A closed oil cylinder slows the stroke of a grinder, and this part shuts its upper end. Depths count from the flat deck above, which a bolted block covers: the bore is 48 mm, widened to 52.5 mm for the first 4 mm; the cylinder's liner ends at 69 mm, and a 4 mm oil port enters the bore at 65 mm and must stay open. An 11.95 mm rod slides through the centre and on through the block. Round it a sealed, spring-loaded ring piston, 31.95 mm outside, takes up the oil's swelling; its lower face moves between 44 and 56 mm, and oil must reach it from below. Pressure is limited to 16 bar. Allow for 120 a year.

The head has to close, guide and house in one piece. It is turned from CuSn12 bronze, in which both the steel rod and the ring piston's seals can slide without a liner.

A plug of 47.95 mm fills the bore down to 61 mm, so its end stays 2 mm clear of the oil port. One outside groove holds an O-ring. It stands 0.5 mm proud of the plug, and the 48 mm bore begins with a sharp edge under the flange, which would shave it as the head goes in. The designer of the piece that has this bore is asked to give the edge a lead-in 0.7 mm wide and 2 mm deep before the head is fitted. The ring then enters with 0.2 mm to spare all round, and the flange keeps a seat 1.3 mm wide. A 52 x 4 mm flange drops into the widened mouth, where the block clamps it. At 16 bar the oil lifts the head with 1.6 x 1,005 mm² = 1,600 N, which the block takes.

The ring piston's room is bored 32 mm wide and 56 deep, with a tapered mouth to ease its seal in. Its floor is the piston's lower stop. The 5 mm of bronze left there guide the rod in a 12 mm bore, and a 3 mm hole beside it feeds oil to the piston. The wall is 8 mm, and still 6 mm behind the O-ring's groove.

The model, in build123d:

```python
"""Oil check head. The deck, from which the depths count, is at z = 435, level with the flange's top."""

from build123d import *

Z = Vector(0, 0, 1)
ADD = Mode.ADD
CUT = Mode.SUBTRACT
PLAY = 0.05
YOKE_DECK = 435
CYLINDER_SEAT = 48
CYLINDER_FLANGE = (52, 4)
PISTON_ROD_D = 12
CYLINDER_HEAD_Z = 374
HEAD_SEAL_Z = CYLINDER_HEAD_Z + 6
MAKE_UP_D, MAKE_UP_Z, MAKE_UP_TRAVEL, MAKE_UP_PORT = 32, (384, 393), (-5, 7), (3, (0, 11))  # charged to 6 bar at 20 C, it gives 3.5 and takes 4.8 cm3: the oil's swell from -10 to 60 C
SEAL_DEPTH = 2
SEAL_WIDTH = 3.2
HERE = Location()


def outline(points):
    """A sketch through corners (u, v) or (u, v, radius); a negative radius is a chamfer."""
    with BuildSketch() as sketch:
        Polygon(*[p[:2] for p in points], align=None)
        for u, v, r in (p for p in points if len(p) > 2 and p[2]):
            (fillet if r > 0 else chamfer)(sketch.vertices().sort_by_distance((u, v, 0))[0], abs(r))
    return sketch.sketch


def oblong(us, vs, r=0):
    return [(us[0], vs[0], r), (us[1], vs[0], r), (us[1], vs[1], r), (us[0], vs[1], r)]


def rod(d, at, way, length, mode=ADD):
    add(Solid.make_cylinder(d / 2, length, Plane(origin=at, z_dir=way)), mode=mode)


def disc(d, zs, at=(0, 0), mode=ADD):
    rod(d, (*at, zs[0]), Z, zs[1] - zs[0], mode)


def bore(d, zs, at=(0, 0)):
    disc(d, zs, at, CUT)


def turned(points, place=HERE, mode=ADD):
    """A profile (r, z) or (r, z, radius) revolved about the z of that place."""
    revolve(place * (Plane.XZ * outline(points)), Axis.Z.located(place), mode=mode)


def seal_span(z, width=SEAL_WIDTH):
    return z - width / 2, z + width / 2


def seal_groove(d, z, depth=SEAL_DEPTH, width=SEAL_WIDTH):
    """The groove for an O-ring, in a shaft or a bore of that size."""
    turned(oblong((d / 2 - depth, d / 2 + depth), seal_span(z, width)), mode=CUT)


def make_cylinder_head():
    inside, outside, (flange_d, flange) = PISTON_ROD_D / 2, (CYLINDER_SEAT - PLAY) / 2, CYLINDER_FLANGE
    with BuildPart() as part:  # plug, flange and rod bore, still without the ring piston's room
        turned([(inside, CYLINDER_HEAD_Z), (outside, CYLINDER_HEAD_Z, -1), (outside, YOKE_DECK - flange), (flange_d / 2, YOKE_DECK - flange), (flange_d / 2, YOKE_DECK), (inside, YOKE_DECK)])
        seal_groove(CYLINDER_SEAT, HEAD_SEAL_Z)
    return part.part


def oil_check_head_blank():
    r, floor = MAKE_UP_D / 2, MAKE_UP_Z[0] + MAKE_UP_TRAVEL[0]
    with BuildPart() as part:
        add(make_cylinder_head())
        turned([(0, floor), (r, floor), (r, YOKE_DECK - 3), (r + 1, YOKE_DECK), (0, YOKE_DECK)], mode=CUT)
    return part.part


with BuildPart() as part:  # guides the tail rod and holds the make-up piston
    add(oil_check_head_blank())
    bore(MAKE_UP_PORT[0], (CYLINDER_HEAD_Z, YOKE_DECK), MAKE_UP_PORT[1])

result = part.part
```
